Design the soft end of a robot finger. It grips, and it passes touch on to a sensor film beneath it.

Datum: the knuckle's centre, y to the back of the finger, z along it. The steel fingertip is about 14.4 mm wide at z 84, and its rounded outer form, which the pad must continue, ends at z 98.3. The steel is stepped back for the pad from z 78.4 upward. The step's edge slopes back to y 5.2, z 94.7, and from there runs straight back past the end of the nail cover, which begins at y 7. Both surfaces are issued as shared geometry.

The film is 9.6 × 14.4 mm and 0.3 mm thick. It lies on a raised seat whose foot is at y −5.8, z 79.6, and which leans back by 28 degrees toward the tip.

The tip presses with 15 N, on smooth and rough objects, in dry labs. The pad must come off to reach the film. 12,000 a year.

The pad has to be soft enough to spread a touch over the film and tough enough to grip with 15 N. Pressed silicone suits both, and the mould's core can form the hollow for the seat and film in the same step.

Outside, the pad continues the fingertip's rounded form and wraps over its end, so that a pinch with the very tip also lands on silicone. Its edge follows the step in the steel, with a few hundredths of a millimetre for the bond.

Inside, the hollow fits the film's face and leaves 0.05 mm round its sides. Along the middle, about 2 to 3 mm of silicone lies over the film: enough to give, yet thin enough that a touch isn't smeared over the whole array.

Twenty-one grooves, 0.4 mm wide and 0.3 mm deep, run across the pad. They fan out from a point behind the finger, so they stay roughly square to the surface as it curves over the tip.

CAD program (build123d, mm):

```python
"""Tip pad."""

import math
from bisect import bisect
from functools import cache
from itertools import accumulate
from build123d import *

BOND = 0.05                             # room round the film's sides; half of it, in y and in z, is left for the glue under the pad
GROOVE = 0.4
GROOVE_DEPTH = 0.3
TIP_ROWS = [(70, 7.4, -7.8, 11, 1.5), (78, 7.4, -8, 10.8, 1.5), (84, 7.2, -7, 10.5, 2.3), (88, 6.9, -5.2, 10.3, 3.2), (92.5, 6.3, -2.2, 10, 4.4),
            (95, 5.3, 0, 9.6, 5.2), (96.9, 3.8, 2.6, 8.8, 5.9), (97.9, 2, 4.6, 7.8, 6.3), (98.3, 0.5, 6.1, 6.9, 6.5)]      # z, half width, front, back, widest line
TIP_PAD_EDGE = [(-12, 78.4), (-1.2, 78.4, 2), (2.2, 88, 10), (5.2, 94.7, 3), (13, 94.7), (13, 101), (-12, 101)]
FILM, FILM_FOOT, FILM_SLOPE = (9.6, 14.4, 0.3), (-5.8, 79.6), 28      # 6 x 12 touch cells


def outline(*corners):
    """A sketch through corners (u, v), or (u, v, radius) where they are rounded."""
    stops = []
    for before, corner, after in zip(corners[-1:] + corners[:-1], corners, corners[1:] + corners[:1]):
        p = Vector(corner[:2])
        if len(corner) == 2:
            stops.append((p,))
            continue
        a, b = (Vector(before[:2]) - p).normalized(), (Vector(after[:2]) - p).normalized()
        half, r = math.acos(a.dot(b)) / 2, corner[2]
        stops.append((p + a * (r / math.tan(half)), p + (a + b).normalized() * (r / math.sin(half) - r), p + b * (r / math.tan(half))))
    return chained(stops)


def chained(stops):
    """A sketch of corners and three-point arcs, with lines between them."""
    with BuildSketch() as sketch:
        with BuildLine():
            for stop, following in zip(stops, stops[1:] + stops[:1]):
                if len(stop) == 3:
                    ThreePointArc(*stop)
                if (stop[-1] - following[0]).length > 1e-6:
                    Line(stop[-1], following[0])
        make_face()
    return sketch.sketch


def span(u0, u1, v0, v1, radius=0):
    """A rectangle by its limits."""
    return outline(*[(u, v, radius) if radius else (u, v) for u, v in ((u0, v0), (u1, v0), (u1, v1), (u0, v1))])


def along_x(sketch, x0, x1, mode=Mode.ADD):
    """Extrudes a sketch drawn in (y, z)."""
    return extrude(Plane.YZ.offset(x0) * sketch, x1 - x0, dir=(1, 0, 0), mode=mode)


def swung(point, about, degrees):
    """A point of a plane, turned about another."""
    (u, v), a = (point[0] - about[0], point[1] - about[1]), math.radians(degrees)
    return about[0] + u * math.cos(a) - v * math.sin(a), about[1] + u * math.sin(a) + v * math.cos(a)


def steps(first, last, pitch):
    return [first + k * pitch for k in range(int((last - first) / pitch + 1e-6) + 1)]


def section(z, x0, x1, y0, y1, mid, front, back, draft, count):
    """The outline at height z: x0 to x1 wide at y = mid, y0 to y1 deep. front, back: 2 is an ellipse, 6 nearly square."""
    x, half, edges = (x0 + x1) / 2, (x1 - x0) / 2, []
    for deep, power in ((y0 - mid, front), (y1 - mid, back)):
        lean = math.tan(math.radians(draft)) * abs(deep)
        turns = [k * math.pi / 600 for k in range(601)]
        rise = [math.sin(t) ** (2 / power) if 0 < k < 600 else 0 for k, t in enumerate(turns)]
        fine = [Vector(x + (half - lean * r) * math.copysign(abs(math.cos(t)) ** (2 / power), math.cos(t)), mid + deep * r, z) for t, r in zip(turns, rise)]
        run = [0, *accumulate((b - a).length for a, b in zip(fine, fine[1:]))]
        spots = [(bisect(run, s := run[-1] * k / count) - 1, s) for k in range(1, count)]
        points = [fine[0], *(fine[i] + (fine[i + 1] - fine[i]) * ((s - run[i]) / (run[i + 1] - run[i])) for i, s in spots), fine[-1]]
        ways = [Vector(-lean, way * deep, 0).normalized() * (run[-1] / count) for way in (1, -1)]
        edges.append(Edge.make_spline(points, ways, parameters=list(range(count + 1)), scale=False))
    return Wire(edges)


def even(rows, count):
    """Rows at even steps, on curves that pass through the given ones and never overshoot them."""
    gaps = [math.hypot(b[0] - a[0], max(abs(v - u) for u, v in zip(a[1:5], b[1:5]))) for a, b in zip(rows, rows[1:])]
    rates = [[(v - u) / h for u, v in zip(a, b)] for a, b, h in zip(rows, rows[1:], gaps)]
    slopes = [rates[0], *([2 * p * q / (p + q) if p * q > 0 else 0 for p, q in zip(a, b)] for a, b in zip(rates, rates[1:])), rates[-1]]
    out = []
    for i in range(count):
        s, k = i * sum(gaps) / (count - 1), 0
        while k < len(gaps) - 1 and s > gaps[k]:
            s, k = s - gaps[k], k + 1
        t, h = s / gaps[k], gaps[k]
        out.append([(1 + 2 * t) * (1 - t) ** 2 * a + t * (1 - t) ** 2 * h * p + t * t * (3 - 2 * t) * b + t * t * (t - 1) * h * q
                    for a, b, p, q in zip(rows[k], rows[k + 1], slopes[k], slopes[k + 1])])
    return out


def tip_skin(rows, under=0.0):
    """A fingertip's outer body, or the floor of its grooves so far under it."""
    rows = [(z - under / 2, -max(half - under, 0.3), max(half - under, 0.3), min(front + under, mid - 0.3), max(back - under, mid + 0.3), mid, 3, 2.8) for z, half, front, back, mid in rows]
    return Solid.make_loft([section(*row, 0, 10) for row in even(rows, 14)])


@cache
def fingertip(under=0.0):
    return tip_skin(TIP_ROWS, under)


def film_plane(foot, slope):
    """The seat of a touch film: its normal points out through the pad."""
    return Plane((0, *foot), x_dir=(1, 0, 0), z_dir=(0, -math.cos(math.radians(slope)), math.sin(math.radians(slope))))


def film_seat(foot, slope, over=0.0, top=0.0, mode=Mode.ADD):
    """The raised seat under a touch film; over and top make it wider and higher."""
    plane = film_plane(foot, slope)
    seat = extrude(plane.offset(top) * span(-FILM[0] / 2 - over, FILM[0] / 2 + over, -over, FILM[1] + over, 2.5 + over), 5 + top, dir=-plane.z_dir, mode=Mode.PRIVATE)
    add(seat, mode=mode)


def tip_grooves(floor, centre, angles):
    """Cuts grooves down to floor; they fan out from a point behind the fingertip."""
    blades = Sketch([outline(*[swung((centre[0] - r, centre[1] + w), centre, -a) for r, w in ((45, 0), (14, 0), (14, GROOVE), (45, GROOVE))]).face() for a in angles])
    along_x(blades, -10, 10, Mode.SUBTRACT)
    add(floor)


with BuildPart() as part:
    add(fingertip())
    tip_grooves(fingertip(GROOVE_DEPTH), (22, 75), steps(9, 51, 2.1))
    along_x(Pos(-BOND / 2, BOND / 2) * outline(*TIP_PAD_EDGE), -10, 10, Mode.INTERSECT)
    film_seat(FILM_FOOT, FILM_SLOPE, BOND, FILM[2], Mode.SUBTRACT)

result = part.part
```
